- Purpose: carries two spring-loaded screws that press a cooler's base on a processor. One sits on each side of the base.
- Datum: the processor's centre, with z up from its lid.
- It lies on the base's top face at z = 8. The base ends at x = ±17.5 and y = 28. Two M3 screws come up through it at x = ±11, y = 23, and must find their thread in this part.
- The spring screws stand at x = ±45, y = 27. Their shank is 4 mm. A spring of 8 mm outside diameter presses from above, and a 7 mm clip below keeps the screw captive.
- Each spring presses with up to 54 N, for years.
- The user fits it with a screwdriver.
- 200,000 a year, two per cooler.

The arm is a beam that rests on the base's ends and is loaded 27.5 mm beyond them. A flat strip, 12 wide, follows the line from the base screws out to the spring screws with a slight bend, so it blanks from sheet with no forming.

It is S355 steel, 2.5 thick. At the weakest section, across a 3 mm screw hole, the stress is at most 54 x 27.5 / (9 x 2.5² / 6) = 158 MPa, under half of the yield stress. At 2 mm it would be 248 MPa, and the arm would bend about twice as far and take more load off the spring.

The two base holes are tapped M3, with five turns of thread in the sheet, so the user handles no nuts. The outer holes are 4.5: free on the 4 mm shank, yet small enough to carry the spring and stop the clip. Nickel plating keeps off rust.

CAD program (OpenSCAD, mm):

```openscad
// AM4 arm. Here x is the brief's y, and y runs along the arm, as the brief's x does; z = 0 is the arm's underside, the brief's z = 8.

$fn = 96;

ARM_SCREW_X = 11;
ARM_SCREW_Y = 23;
M3 = 3;
AM4 = [90, 54];
ARM_T = 2.5;
ARM_W = 12;
ARM_SLOT = 4.5;

eps = 0.01;

// Points along an arc, both ends included.
function arc(centre, r, from, to) =
    let (n = ceil(abs(to - from) * $fn / 360))
    [for (i = [0 : n])
        let (a = from + (to - from) * i / n)
        centre + r * [cos(a), sin(a)]];

module hole(d) {
    translate([0, 0, -eps])
        cylinder(d = d, h = ARM_T + 2 * eps);
}

// An arm whose tips lie span apart and reach from the socket's centre.
module arm_blank(span, reach) {
    r = ARM_W / 2;
    tip_y = span / 2;
    lean = atan2(reach - ARM_SCREW_Y, tip_y - ARM_SCREW_Y);

    // the bends are concentric, with radius ARM_W along the middle of the arm
    bend = [ARM_SCREW_Y + ARM_W, ARM_SCREW_Y - ARM_W * tan(lean / 2)];

    // the half of the outline with y > 0, from the inner bend round the tip
    half = concat(
        arc(bend, ARM_W - r, 180, 180 - lean),
        arc([reach, tip_y], r, -lean, 180 - lean),
        arc(bend, ARM_W + r, 180 - lean, 180)
    );

    difference() {
        linear_extrude(ARM_T)
            polygon(concat(
                half,
                [for (i = [len(half) - 1 : -1 : 0]) [half[i][0], -half[i][1]]]
            ));

        for (y = [-ARM_SCREW_X, ARM_SCREW_X])
            translate([ARM_SCREW_Y, y, 0])
                hole(M3);  // tapped
    }
}

module arm() {
    difference() {
        arm_blank(AM4[0], AM4[1] / 2);

        for (y = [-AM4[0] / 2, AM4[0] / 2])
            translate([AM4[1] / 2, y, 0])
                hole(ARM_SLOT);
    }
}

arm();
```
